- Guides and seals a piston rod where it leaves the cylinder of a small air gripper.
- Datum: the cylinder floor, z 0, on the rod's axis.
- The floor has a Ø11 hole, 3 deep, with an 11x1 O-ring in a groove at its top. A moving wedge comes up to z -3.4.
- The rod is hardened steel, Ø4.97, and slides 4.77 mm; its O-ring is 5x1.5.
- A spring, Ø10.6 inside and Ø13.6 outside, stands at z 1 and presses with 60 to 85 N.
- The piston's rim, Ø14.8 to Ø18.2 where it lands, must stop at z 1. Piston and spring then press with 227 N in all.
- The piston's rod socket comes down to z 7.7.
- Air enters through the Ø19 cylinder wall at z 1 and must not be shut off.
- Up to 8 bar, greased, 1,000 a year.

A hard rod slides here in grease, so I turn the guide from phosphor bronze, with boss, bore and seal groove in one chucking to keep them true to each other.

The boss is 2.8 mm long in the 3 mm floor, so it never stands out towards the wedge. It has 0.06 mm of play in its hole and a 30° lead-in for the static O-ring. The 1 mm flange is the piston's stop and the spring's seat. At 17 mm across it catches the rim but leaves a 1 mm ring for the air. The spring holds it down, so there are no screws.

A 10.2 mm hub, 3 mm high, centres the spring and lengthens the rod's bore to 6.8 mm. It stays well below the piston's socket. The rod seal's groove is 1.3 mm deep, which squeezes the 1.5 mm cord by 13% and leaves 1.7 mm of wall in the boss.

The part in build123d (millimetres):

```python
"""Rod guide."""

from math import radians, tan
from build123d import *

LEAD_IN = 0.3
SEAL_RAMP = tan(radians(30))  # slope of the lead-ins that a seal passes
SEAL_LEAD = LEAD_IN / SEAL_RAMP
SLOT_TOP = 11
SIDE_GAP = 0.2
BORE_FLOOR = 14
ROD_BORE = 5
BUSH_SEAT_D, BUSH_PLAY, FLANGE_D, FLANGE_T, HUB_D, HUB_H = 11, 0.06, 17, 1, 10.2, 3  # rod guide: the spring holds it on its flange
BUSH_L = BORE_FLOOR - SLOT_TOP - SIDE_GAP
GLAND_DEEP = 1.3
GLAND_W = 2
ROD_SEAL_Z = -0.7  # from the underside of the flange

r, boss, hub, top = ROD_BORE / 2, (BUSH_SEAT_D - BUSH_PLAY) / 2, HUB_D / 2, FLANGE_T + HUB_H
with BuildPart() as guide:
    with BuildSketch(Plane.XZ):
        Polygon((r, LEAD_IN - BUSH_L), (r + LEAD_IN, -BUSH_L), (boss - LEAD_IN, -BUSH_L), (boss, SEAL_LEAD - BUSH_L), (boss, 0),
                (FLANGE_D / 2, 0), (FLANGE_D / 2, FLANGE_T), (hub, FLANGE_T), (hub, top - LEAD_IN), (hub - LEAD_IN, top), (r, top), align=None)
        with Locations((r, ROD_SEAL_Z)):
            Rectangle(2 * GLAND_DEEP, GLAND_W, mode=Mode.SUBTRACT)
    revolve(axis=Axis.Z)

result = guide.part
```
